Please design the outer link of a prosthetic finger, 300 a year. It should look like a fingertip with a nail and end 37 to 46 mm from its joint. Datum: joint axis, +y to the tip, +x palm.

The neighbouring link has a hub of 5.4 mm radius, 7.2 wide, on a 5.7 tongue, with a hood 10 wide at the back. It turns on a 3.97 × 13.6 pin, held still in your part under 7.1 × 0.8 caps. Open, your link is bent 43° palmward from its neighbour; it closes 80° further, until the block on its neighbour's palm side meets your fork.

A 3.5 mm spring comes from the neighbour, round the back of the joint about 5 mm from the axis, and hooks on a 0-80 screw at (−7.5, 8.7). A 1.1 cord arrives on the palm side and ends in a 3.3 knot, shut in by an 8-32 × 6.35 set screw. It pulls up to 160 N and must be replaceable.

The pad, 31 mm out, takes 10 N in grip, 45 N backward and 20 N sideways.

A fork, a hidden knot pocket and a finger's outline in one piece suit sintered PA12. The pin seats are then reamed to 3.9 mm, 0.07 tight, and the screw cores drilled.

The fork slot is 6.2 wide and the hub's recess 7.7, so both run with 0.5 mm of side play. A 10.6 mm rebate receives the hood and forms the open stop. The 45 N push puts 45 × 31.4 = 1.4 N m on it.

The knot drops into a pocket from one side, with about 5 mm of depth left under the set screw. A throat 1.5 mm wide passes the cord but not the knot, so the nylon takes the pull and the screw only closes the pocket. The throat's walls are rounded at 2.5 mm, because the cord swings over them as the joint bends. A 1.6 mm hole opposite lets an old knot be pushed out.

The last knuckle is a fixed curve. The nail is 10.4 mm wide and ends 41.2 mm from the axis.

CAD program (build123d, mm):

```python
"""Fingertip."""

import math
from itertools import accumulate
from build123d import *

WIDTH = 15.4
TIP_LENGTH = 41.2
MIDDLE_ANGLE = 14  # lean of the neighbouring link, finger open; TIP_ANGLE less this is the 43 degrees between the two
TIP_ANGLE = 57
TIP_RANGE = 80
SIDE = WIDTH / 2
SLOT_W = 6.2
SIDE_PLAY = 0.5  # of tongue and hub in their fork, both sides together; these faces run as sintered
RIM_GAP = 0.3  # round a hub and beside a hood
HUB_R, HUB_W = 5.4, 7.2  # wider than its tongue, for a long bore; it slides into a recess in each cheek
HOOD_W, HOOD_TAPER, REBATE_RUN_OUT = 10, 30, 4.5
LEAD_IN = 0.3
CHEEK_BORE = 3.9
CAP_D, CAP_T = 7.1, 0.8
CAP_GAP = 0.1  # the hairline ring
TOP_LAYER = 0.15  # each flat side stands out of the rounding as a fine step
PAD_CROWN = (4.0, 31.4)  # where the fingertip presses
TIP_ROWS = [
    (-4.5, -7.6, -2.1, -3.6, 4),  # cheek
    (0.0, -8.7, 0.0, -4.2, 4),
    (4.3, -7.5, 2.1, -3.6, 4),
    (7.4, -4.3, 3.6, -2.1, 4),
    (8.2, 0.0, 4.1, -0.1, 5),
    (6.9, 4.3, 3.0, 2.9, 5),  # palm side
    (5.0, 9.1, 1.1, 7.6, 5),
    (3.3, 13.9, -0.8, 12.6, 5),
    (2.3, 19.3, -1.9, 18.6, 5),
    (2.4, 24.1, -2.0, 23.3, 5),
    (3.4, 28.2, -1.6, 26.0, 5),  # pad
    (*PAD_CROWN, -1.6, 27.0, 4.5),
    (3.6, 34.6, -2.0, 27.6, 4.5),
    (2.1, 37.5, -2.6, 27.7, 4.5),
    (0.3, 39.4, -3.2, 27.6, 4),
    (-1.2, 39.6, -3.7, 27.4, 4),
    (-2.9, 38.2, -4.4, 27.0, 4),  # nail bed
    (-4.5, 35.2, -4.9, 26.4, 4),
    (-5.8, 31.9, -5.1, 25.6, 4.5),
    (-7.4, 28.1, -5.4, 24.2, 4.5),
    (-9.3, 23.4, -5.9, 21.4, 4.5),  # rigid last knuckle
    (-10.6, 18.7, -6.6, 17.8, 4.5),
    (-10.9, 13.1, -7.0, 13.3, 4),
    (-10.2, 7.4, -6.5, 8.1, 4),  # back
    (-9.3, 2.0, -5.1, 2.7, 4.5),
    (-8.2, -3.3, -4.0, -1.5, 4.5),
]
NAIL_W = 10.4
NAIL_ROWS = [
    (-6.0, 30.7, -4.7, 33.3, 4),  # root
    (-4.4, 31.6, -3.8, 33.6, 4),
    (-2.7, 34.6, -3.0, 35.2, 3),
    (-0.5, 38.3, -2.1, 36.7, 4),
    (0.5, 40.2, -1.8, 37.3, 4),
    (0.0, TIP_LENGTH, -2.0, 37.8, 4),  # free edge
    (-2.1, 40.2, -2.9, 37.5, 4),
    (-3.9, 38.0, -3.7, 36.6, 3),
    (-5.2, 35.1, -4.4, 35.2, 3),
    (-6.2, 32.2, -4.8, 34.0, 3.5),
]
STEPS_AT, STEPS_ANGLE, STEPS_TOP = (-2.5, 29.3), 64, SIDE - 0.1
STEP_H, STEP_PLACES = 0.2, (0, 1.7, 2.8, 3.7, 4.5, 5.2, 5.8, 6.3)
TIP_SLOT = [(-12, -12), (12, -12), (12, 12.3), (7.5, 12.3), (1.5, 6.7), (-1.5, 5.3), (0, 0)]
ANCHOR_SCREW = dict(d=1.52, pitch=0.318, pilot=1.2, core=1.3, clear=1.8, head=2.9, length=12.7)  # 0-80 UNF x 1/2
SET_SCREW = dict(d=4.17, pitch=0.794, pilot=3.45, core=3.55, mouth=4.9, key=2, length=6.35)
HEAD_ROOM = 0.5
HEAD_ANGLE = 82
TIP_ANCHOR = Vector(-7.5, 8.7, SIDE - 1.1)
KNOT_POCKET = Vector(0.3, 10.6, SIDE - 0.8)
POCKET_FLOOR = -4.5  # deep enough for the knot and its 3.2 tail
PUSH_OUT_D = 1.6
SPRING_OD = 3.5
CHANNEL_PLAY, CHANNEL_RUN_OUT = 0.2, 4
CHANNEL_W = SPRING_OD + 2 * CHANNEL_PLAY
FORK_CHANNELS, FORK_CHANNEL_ANGLE = (4.6, 5.3), 35  # in a fork the spring swings between two radii about the pin
SLIT_H = 1.5  # holds a loop flat under its screw
RAMP = (0.7, 1.5)  # from the screw to the two ends of the ramp that leads the loop into the slit
THROAT_W, THROAT_R, PASSAGE_ANGLE = 1.5, 2.5, -38
KNOT_D = 3.3


def polar(radius, angle):
    return Vector(radius, 0).rotate(Axis.Z, angle)


def plan(point):
    return Vector(point.X, point.Y)


def heading(way):
    return math.degrees(math.atan2(way.Y, way.X))


def tangent(anchor, centre, radius, hand):
    """Where a line from the anchor touches a circle: hand 1 on its way anticlockwise round it, -1 clockwise."""
    reach = plan(anchor - centre)
    return centre + polar(radius, heading(reach) + hand * math.degrees(math.acos(radius / reach.length)))


def cushion(rows, width):
    """A smooth body with two flat sides, lofted from side to side through its outline."""
    steps = [math.dist(a[:2], b[:2]) for a, b in zip(rows, rows[1:] + rows[:1])]
    levels = [math.sin(math.radians(angle)) for angle in range(-84, 85, 7)]  # closer together toward the sides
    sections = []
    for level in levels:
        points = []
        for x, y, side_x, side_y, depth in rows:
            here, last = (math.sqrt(1 - abs(at) ** (width / depth)) for at in (level, levels[-1]))
            swell = (here - last) / (1 - last)
            points.append(Vector(side_x + (x - side_x) * swell, side_y + (y - side_y) * swell, level / levels[-1] * width / 2))
        sections.append(Wire([Edge.make_spline(points, periodic=True, parameters=[0, *accumulate(steps)])]))
    return Solid.make_loft(sections)


def stepped(skin):
    """The skin with its fine step round each flat side."""
    with BuildPart(mode=Mode.PRIVATE) as body:
        add(skin)
        for plane in (Plane.XY, Plane.YX):
            split(bisect_by=plane.offset(SIDE - TOP_LAYER), keep=Keep.BOTTOM)
        extrude(body.faces().filter_by(Plane.XY), amount=TOP_LAYER)
    return body.part


def cone_depth(large, small):
    return (large - small) / 2 / math.tan(math.radians(HEAD_ANGLE / 2))


def screw_hole(screw, at):
    """Countersunk and clear on the near side, a pilot on the far side."""
    mouth, pilot, clear = screw["head"] + HEAD_ROOM, screw["pilot"] / 2, screw["clear"] / 2
    with BuildPart(mode=Mode.PRIVATE) as hole:
        with BuildSketch(Plane.XZ):
            seat = at.Z - cone_depth(screw["head"], screw["clear"])
            Polygon((0, -WIDTH), (pilot, -WIDTH), (pilot, 0), (clear, 0), (clear, seat),
                    (mouth / 2, seat + cone_depth(mouth, screw["clear"])), (mouth / 2, WIDTH), (0, WIDTH), align=None)
        revolve(axis=Axis.Z)
    return Pos(plan(at)) * hole.part


def strip(start, end, width):
    """A round-ended channel between two points of the plan."""
    with BuildSketch(mode=Mode.PRIVATE) as channel:
        with Locations(Location(plan(start + end) / 2, heading(end - start))):
            SlotCenterToCenter(plan(end - start).length, width)
    return channel.sketch


def fork_room(outline, stop, swing):
    """All that is taken out of a fork for its joint. The hood lies at the angle stop when the joint is open, and turns from there by swing."""
    closed, hand, rebate = stop + swing, math.copysign(1, swing), HOOD_W / 2 + RIM_GAP
    heel, edge = polar(HUB_R, closed), polar(WIDTH, closed + hand * (90 - HOOD_TAPER))
    with BuildPart(mode=Mode.PRIVATE) as room:
        # Rebates for the hood, which run out on a slope
        with BuildSketch():
            with BuildLine():
                Polyline((0, 0), polar(WIDTH, stop), polar(WIDTH, closed), heel + edge, heel, close=True)
            make_face()
        extrude(amount=rebate, both=True)
        with BuildSketch(Plane(heel, x_dir=edge.rotate(Axis.Z, hand * 90), z_dir=edge)):
            Polygon((0, rebate), (0, -rebate), (REBATE_RUN_OUT, -SLOT_W / 2), (REBATE_RUN_OUT, SLOT_W / 2), align=None)
        extrude(amount=WIDTH)
        Cylinder(HUB_R, WIDTH, mode=Mode.SUBTRACT)

        # Slot for the tongue, and the recesses along which its hub slides in
        with BuildSketch():
            Polygon(*outline, polar(WIDTH, stop), align=None)
            Circle(HUB_R + RIM_GAP)
        extrude(amount=SLOT_W / 2, both=True)
        extrude(strip(Vector(), polar(WIDTH, stop + hand * 90), 2 * (HUB_R + RIM_GAP)), amount=(HUB_W + SIDE_PLAY) / 2, both=True)

        # The pin's bore and the seats of its caps
        with BuildSketch(Plane.XZ):
            bore, seat, floor = CHEEK_BORE / 2, CAP_D / 2 + CAP_GAP, SIDE - CAP_T
            Polygon((0, 0), (bore, 0), (bore, floor - LEAD_IN), (bore + LEAD_IN, floor), (seat, floor), (seat, WIDTH), (0, WIDTH), align=None)
            mirror(about=Plane.XZ)
        revolve(axis=Axis.Z)
    return room.part


def spring_channel(anchor, centre, radius, angle):
    """From an anchor screw and on round a centre: a slit for the loop, a ramp that turns it flat and stops the coil, then room for the coil."""
    way, (near, far) = tangent(anchor, centre, radius, math.copysign(1, angle)) - plan(anchor), RAMP
    with BuildPart(mode=Mode.PRIVATE) as channel:
        with BuildLine():
            run = Line((0, 0), (way.length, 0))
            bend = JernArc(run @ 1, run % 1, radius, angle)
            Line(bend @ 1, bend @ 1 + (bend % 1) * CHANNEL_RUN_OUT)
        with BuildSketch(Plane.YZ):
            RectangleRounded(CHANNEL_W, CHANNEL_W, SPRING_OD / 2)
        sweep()
        with BuildSketch(Plane.XZ):
            Polygon((0, SLIT_H / 2), (near, SLIT_H / 2), (far, CHANNEL_W / 2), (0, CHANNEL_W), align=None)
            mirror(about=Plane.XZ)
        extrude(amount=SPRING_OD, both=True, mode=Mode.SUBTRACT)
        Cylinder(CHANNEL_W / 2, SLIT_H)
    return Location(plan(anchor), heading(way)) * channel.part


with BuildPart() as tip:
    add(stepped(cushion(TIP_ROWS, WIDTH)))
    add(cushion(NAIL_ROWS, NAIL_W))

    # Steps on both sides
    along = polar(1, STEPS_ANGLE)
    with BuildSketch(Plane(STEPS_AT, x_dir=along, z_dir=along.rotate(Axis.Z, -90))):
        with Locations(*[(place, STEPS_TOP - k * STEP_H) for k, place in enumerate(STEP_PLACES, 1)]):
            Rectangle(SIDE, SIDE, align=Align.MIN)
        mirror(about=Plane.XZ)
    extrude(amount=SIDE, both=True, mode=Mode.SUBTRACT)

    # Room in the fork for the neighbour's hub, tongue and hood through the whole swing
    add(fork_room(TIP_SLOT, 180 + TIP_ANGLE - MIDDLE_ANGLE, TIP_RANGE), mode=Mode.SUBTRACT)

    # Spring channel, as wide as the spring swings from open to closed. Pushed home, the loop lies under its screw
    for radius in FORK_CHANNELS:
        add(spring_channel(TIP_ANCHOR, Vector(), radius, FORK_CHANNEL_ANGLE), mode=Mode.SUBTRACT)
    add(screw_hole(ANCHOR_SCREW, TIP_ANCHOR), mode=Mode.SUBTRACT)

    # Countersunk knot pocket
    with Locations((KNOT_POCKET.X, KNOT_POCKET.Y, SIDE)):
        CounterSinkHole(SET_SCREW["pilot"] / 2, SET_SCREW["mouth"] / 2, SIDE - POCKET_FLOOR, HEAD_ANGLE)
        Hole(PUSH_OUT_D / 2)

    # The cord's passage into the slot
    with BuildSketch(Location(plan(KNOT_POCKET) + polar(KNOT_D / 2, PASSAGE_ANGLE), PASSAGE_ANGLE)):
        Rectangle(SIDE, THROAT_W + 2 * THROAT_R, align=(Align.MIN, Align.CENTER))
        Rectangle(KNOT_D, THROAT_W)
        with GridLocations(0, THROAT_W + 2 * THROAT_R, 1, 2):
            Circle(THROAT_R, mode=Mode.SUBTRACT)
    extrude(amount=THROAT_W / 2, both=True, mode=Mode.SUBTRACT)

result = tip.part
```
